At front and back of each hip, a small robot has a bare metal bracket that turns with the thigh, and a cover should hide it and take the knocks of falls. Measured from the hip's centre, the bracket's outer face is 32 mm out and its inner face 26 mm. It has a round end of 16.5 mm radius about the hip's axis and widens to 40 mm further down. Two M2.5 threads in it lie 21 mm below the axis, 10 mm to each side. The joint's fixed body ends 25 mm out. Below, the thigh's shell has a notch 44.8 mm wide that reaches down to 48.4 mm under the axis. Each robot takes four, so 600 are needed a year.

The cover is a hollow, round-ended cap, 44 mm wide, that runs down to 48 mm and so meets the thigh's notch with a gap of 0.4 mm. Its inside is 40.6 mm wide, 0.3 mm clear of the bracket on each side. The rim reaches in past the bracket's outer face to 27 mm and hides its edge, yet stays 2 mm off the fixed body.

Its top stands 41 mm out, with a 9 mm rounding along its sides and round end. The open lower end has no room for that rounding in its 2 mm top, yet its outer edge stands 3 mm proud of the thigh's shell, whose face lies 38 mm out, so a fall can land on it. Left square, it would be a sharp corner there, so it is rounded by 1 mm. Two columns, 7.5 mm thick, carry the screws' clamping force straight to the bracket and keep the 2 mm top from being pulled in.

At 600 a year a mould would be slow to pay off. The cap is printed in PA12 powder and painted; its open inner side and lower end let the loose powder out.

CAD program (build123d, mm):

```python
"""Hip cover. The origin is the hip's centre; z points outward, to the front or back, and x down the thigh."""

from typing import NamedTuple
from build123d import *

Z = Vector(0, 0, 1)
FRONT_COVER = 2.5
ROLLER_WIDTH = 5
FLANGE_COLLAR = 1.5
MOTOR_TOP = 1
COIL_END = 1.5
BOARD_GAP = 2.5
MAGNET = 1.5
HOLDER_FLOOR = 0.5
HOLDER_GAP = 0.5
NUT_WALL = 3
WALL = 2


class Module(NamedTuple):
    name: str
    width: float  # across the flats
    face: float  # centre to output face
    corner: float
    lid_pitch: float  # corner screws from the axis
    lid_screw: tuple  # diameter, length
    board_screw: tuple  # one of the driver's own two; None where the lid bears no load and clamps the driver
    screw: float  # in flanks and output
    across: float  # flank holes from the middle
    along: float
    thread: float  # their depth
    flange: float
    roller: float  # outside of the crossed-roller bearing
    bolt_circle: float
    pilot: float
    dowel: float
    dowels: int
    ring: float  # outside of the ring gear
    sun: float  # pitch diameters
    planet: float
    pin: float
    stator: float
    rotor: float
    stack: float
    spindle: float  # length of the output encoder's
    socket_x: float  # mouths of the two bus sockets
    socket_y: float
    socket_width: float
    plug: str
    idler: tuple  # bore, outside, width
    rated: float
    peak: float
    speed: float

    half = property(lambda m: m.width / 2)
    rear = property(lambda m: 1 - m.face)
    case_top = property(lambda m: m.face - 1 - FRONT_COVER)
    gear_top = property(lambda m: m.case_top - ROLLER_WIDTH - FLANGE_COLLAR)
    stack_end = property(lambda m: MOTOR_TOP - COIL_END - m.stack)
    case_end = property(lambda m: m.stack_end - COIL_END - BOARD_GAP)
    magnet_z = property(lambda m: m.case_end + 2)
    spindle_z = property(lambda m: m.magnet_z + MAGNET + HOLDER_FLOOR)
    shaft_end = property(lambda m: m.spindle_z + HOLDER_GAP)
    post = property(lambda m: m.lid_pitch - 3)  # inner faces of the lid's corner posts
    nut = property(lambda m: m.flange + 2 * NUT_WALL)
    orbit = property(lambda m: (m.sun + m.planet) / 2)
    stage = property(lambda m: 2 + 2 * m.planet / m.sun)
    cheek = property(lambda m: m.idler[2] + 1)
    outside = property(lambda m: m.face + m.cheek)


LEG = Module("Leg", width=50, face=26, corner=5, lid_pitch=20.5, lid_screw=(2.5, 16), board_screw=(12.5, 21), screw=3, across=16, along=10, thread=6,
             flange=30, roller=41, bolt_circle=23, pilot=12, dowel=3, dowels=3, ring=38, sun=6, planet=12, pin=4,
             stator=44, rotor=27, stack=10, spindle=32, socket_x=13.5, socket_y=12, socket_width=10, plug="XT30", idler=(10, 19, 5), rated=5, peak=18, speed=400)
HIP_COVER_R = 21
HIP_COVER_END = 48
HIP_COVER_OUT = 41


def point(place, p):
    return (place * Pos(*p)).position


def direction(place, v):
    return point(place, v) - place.position


SUNK = "ISO10642"
BUTTON = "ISO7380"


class Fix(NamedTuple):
    head: str
    d: float
    length: int
    grip: float
    spots: list

    def at(self, place):
        return self._replace(spots=[(point(place, p), direction(place, out)) for p, out in self.spots])


def grid(xs, ys, zs, out):
    return [(Vector(x, y, z), out) for x in xs for y in ys for z in zs]


def pair(half, middle=0):
    return (middle + half, middle - half)


HIP_COVER_FIX = Fix(BUTTON, 2.5, 12, 8, grid([21], pair(10), [LEG.outside], Z))
CUT = Mode.SUBTRACT


def outline(corners):
    """A sketch through (u, v) corners; a third number rounds that corner."""
    with BuildSketch() as sketch:
        Polygon(*[c[:2] for c in corners], align=None)
        for u, v, radius in (c for c in corners if len(c) == 3):
            fillet(sketch.vertices().sort_by_distance((u, v, 0))[0], radius)
    return sketch.sketch


def mirrored(half):
    """Corners on one side of the u axis, and their images on the other."""
    return half + [(u, -v, *r) for u, v, *r in reversed(half)]


def disc(d, at=(0, 0)):
    with BuildSketch() as sketch:
        with Locations(at):
            Circle(d / 2)
    return sketch.sketch


def lug(radius, half):
    """A round end about the origin that runs on through the corners of one half."""
    with BuildSketch() as sketch:
        with BuildLine():
            Polyline(*[c[:2] for c in mirrored([(0, radius), *half])])
            ThreePointArc((0, -radius), (-radius, 0), (0, radius))
        make_face()
        for u, v, r in (c for c in mirrored(half) if len(c) == 3):
            fillet(sketch.vertices().sort_by_distance((u, v, 0))[0], r)
    return sketch.sketch


def along_z(sketch, z0, z1, mode=Mode.ADD):
    return extrude(Plane.XY.offset(z0) * sketch, z1 - z0, dir=Z, mode=mode)


def turned(profile, mode=Mode.ADD):
    """A body of revolution about z through (radius, z) corners."""
    return revolve(Plane.XZ * outline(profile), Axis.Z, mode=mode)


class Bore(NamedTuple):
    kind: str  # drill, flute (drilled before the seat that halves it), sink (with a countersink), flat (a counterbore), ream, ledge (reamed part way down a drilled hole) or tap
    d: float
    at: Vector
    out: Vector
    depth: float
    through: bool = True
    head: float = 0


CLEARANCE = {2: 2.4, 2.5: 2.9, 3: 3.4, 4: 4.5}
PITCH = {2: 0.4, 2.5: 0.45, 3: 0.5, 4: 0.7}
TAP_RUN_OUT, DRILL_POINT = 1.6, 0.19  # pitches of drilled hole under a blind thread; diameters of cone on a drill


def clearance(fix, recess=0):
    """The holes that a pattern's screws pass, counterbored by recess."""
    sunk = fix.head == SUNK
    holes = [Bore("sink" if sunk else "drill", CLEARANCE[fix.d], p + out * fix.grip, out, fix.grip, head=2.24 * fix.d * sunk) for p, out in fix.spots]
    return holes + [Bore("flat", 2 * fix.d + 0.5 * (fix.head == BUTTON), p + out * (fix.grip + recess), out, recess, False) for p, out in fix.spots if recess]


def drilled(part, holes):
    """Cuts the holes, and notes them and the undrilled blank on the piece for the machines."""
    blank, cutters = part.part, []
    for h in holes:
        r = h.d / 2
        wall = [(h.head / 2, 0), (r, r - h.head / 2), (r, -h.depth)] if h.head else [(r, 0), (r, -h.depth)]
        if h.kind == "tap" and not h.through:
            wall += [(r - PITCH[h.d] / 2, -h.depth), (r - PITCH[h.d] / 2, -h.depth - TAP_RUN_OUT * PITCH[h.d])]
        if h.kind == "flute":
            wall += [(r / 10, -h.depth - 0.9 * DRILL_POINT * h.d)]
        cutters.append(Plane(h.at, z_dir=h.out) * turned([(0, 0), *wall, (0, wall[-1][1])], Mode.PRIVATE))
    add(cutters, mode=CUT)
    piece = part.part
    piece.blank, piece.holes = blank, holes
    return piece


def bosses(fix, d, height=None):
    for p, out in fix.spots:
        extrude(Plane(p, z_dir=out) * disc(d), height or fix.grip, dir=out)


def blister(radius, end, z0, z1, edge):
    """A round-ended strip whose top edge is rounded, but not at its open end."""
    with BuildPart() as part:
        along_z(lug(radius, [(end, radius)]), z0, z1)
        fillet(part.edges().group_by(Axis.Z)[-1].sort_by(Axis.X)[:-1], edge)
    return part.part


def make_hip_cover():
    with BuildPart() as part:
        add(blister(HIP_COVER_R + 1, HIP_COVER_END, LEG.face + 1, HIP_COVER_OUT, 9))
        fillet(part.edges().sort_by_distance((HIP_COVER_END, 0, HIP_COVER_OUT))[0], 1)  # the open end stands proud of the thigh's shell
        add(blister(HIP_COVER_R - 0.7, HIP_COVER_END + 1, LEG.face, HIP_COVER_OUT - WALL, 6.5), mode=CUT)
        bosses(HIP_COVER_FIX, 7.5)
        return drilled(part, clearance(HIP_COVER_FIX, 2))


result = make_hip_cover()
```
